A tube mixer's drive is balanced in two planes, and this part is the lower of the two. Datum: motor axis at the motor's lower face, z up, mm.

It must provide:
- an unbalance of 880 g mm, within 10%, toward +x, centred between z −4 and −6;
- a fixed angle on the motor's lower shaft end, which is 8 across, ends at z −9 and has a flat 3.5 from the axis facing −x;
- a secure hold at 1,800 rpm, where it pulls with 31 N.

Room: the motor is above. The housing's floor lies at z −13, with a wall at a radius of 34. The part is fitted and fixed from below or from the side, before the housing goes on. 1,500 a year.

With only 13 mm of height, the unbalance has to come from radius, so I use a half disc of steel plate. At 28 mm radius and 8 mm thick it gives 2/3 × 28³ × 8 × 0.00785 = 919 g mm. The small hub on the other side takes back 42, which leaves 877.

The plate sits flush with the shaft's end. That leaves 1 mm to the motor, 4 mm to the floor and 6 mm to the wall.

S235 plate is laser-cut to outline, then the bore is drilled and reamed to 8.02 mm. The hub has a radius of 10 mm, enough for an M4 set screw from the light side. The screw meets the flat on the shaft, so the heavy side can only point toward +x. Radii of 4 mm join hub and half disc.

The part in build123d (millimetres):

```python
"""Trim weight."""

from functools import cache
from build123d import *

UP = (Align.CENTER, Align.CENTER, Align.MIN)
SHAFT_D = 8
TRIM_R = 28
TRIM_T = 8
TRIM_HUB_R = 10


@cache
def make_trim_weight():
    """Its set screw meets the flat on the motor's lower shaft end, which turns its heavy side toward +x.

    The origin is on the motor's axis at the plate's underside, which is z -9 from the motor's lower face.
    """
    with BuildPart() as weight:
        with BuildSketch() as outline:
            Circle(TRIM_R)
            split(bisect_by=Plane.YZ)
            Circle(TRIM_HUB_R)
            fillet(outline.vertices().filter_by(lambda v: abs(v.X) < 0.01), 4)
        extrude(amount=TRIM_T)
        Hole(SHAFT_D / 2 + 0.01)
        with Locations(Pos(0, 0, TRIM_T / 2) * Rot(0, -90, 0)):
            Cylinder(2, TRIM_HUB_R, align=UP, mode=Mode.SUBTRACT)
    return weight.part


result = make_trim_weight()
```
